A toy quadcopter's electronics need a bare circuit board, of which only the outline, thickness and drilling are asked for here, at no more than 1 g. Take the centre of its underside as datum, x to the nose. It rests on four posts at (±11.3, ±5.2) that take 1.2 mm screws. Two bosses stand beside it at x = 2 with inner faces at y = ±8.6, eight motor leads 0.6 mm thick rise at x = ±5.1 and ±5.9, y = ±9, and a wall stands behind it at x = -18.9. An aerial with a 0.4 mm core is soldered in at (12.9, 0), and two power leads with 0.5 mm ends at (-16, ±1.3). Lights must sit on the four diagonals, 17 to 19 mm from the centre at the nose and 19 to 21 mm at the tail, in arched openings at least 5 mm wide at the underside and 1.6 mm high at the crown. Yearly need: 100,000.

The bosses and motor leads set the width. Long edges at y = ±8.3 pass the bosses by 0.3 mm and the leads by 0.4 mm. Toward the tail the outline narrows and ends at x = -17.6, which takes in the power leads and stays 1.3 mm off the wall.

Rather than wire four loose lights, I let the board carry them on ears along the diagonals, reaching 18.2 mm in front and 20.2 mm behind. At 3.2 mm wide their upper corners still pass under the shoulders of the arched openings.

The material is FR4, routed and drilled as a normal circuit board. At 0.8 mm thick, some 580 mm² weighs 580 x 0.8 x 0.00185 = 0.86 g; the common 1.6 mm would weigh 1.7 g and miss the limit. Outline corners have a 0.6 mm radius, so a 1.2 mm cutter can follow them. Holes are 1.4 mm for the screws, 0.6 mm for the aerial and 0.8 mm for the power leads.

The model, in CadQuery:

```python
"""Flight board."""

import math
import cadquery as cq

ARM_ANGLES = (315, 45, 135, 225)  # front right, front left, rear left, rear right
BOARD_T = 0.8
BOARD_SIDE = [(14.2, 6.3), (10.2, 8.3), (-10.2, 8.3), (-17.6, 3.8)]  # the left half of the board's outline
EAR_W, EAR_FRONT, EAR_REAR, EAR_CORNER = 3.2, 18.2, 20.2, 0.6  # the board's ears carry the lights out through the canopy's arches
BOARD_SCREWS = [(x, y) for x in (-11.3, 11.3) for y in (-5.2, 5.2)]
CLEAR_D = 1.4
POWER_PAD_X, POWER_PAD_Y, POWER_PAD_HOLE = -16, 1.3, 0.8
AERIAL_X, AERIAL_HOLE = 12.9, 0.6


def ear_reach(angle):
    return EAR_FRONT if math.cos(math.radians(angle)) > 0 else EAR_REAR


board = (
    cq.Workplane("XY")
    .polyline(BOARD_SIDE + [(x, -y) for x, y in BOARD_SIDE[::-1]])
    .close()
    .extrude(BOARD_T)
)
for angle in ARM_ANGLES:
    ear = cq.Workplane("XY").box(ear_reach(angle), EAR_W, BOARD_T, centered=(False, True, False))
    board = board.union(ear.rotate((0, 0, 0), (0, 0, 1), angle))

board = board.edges("|Z").fillet(EAR_CORNER)

board = (
    board.faces(">Z")
    .workplane(origin=(0, 0, 0))
    .tag("top")
    .pushPoints(BOARD_SCREWS)
    .hole(CLEAR_D)
    .workplaneFromTagged("top")
    .pushPoints([(AERIAL_X, 0)])
    .hole(AERIAL_HOLE)
    .workplaneFromTagged("top")
    .pushPoints([(POWER_PAD_X, -POWER_PAD_Y), (POWER_PAD_X, POWER_PAD_Y)])
    .hole(POWER_PAD_HOLE)
)

result = board
```
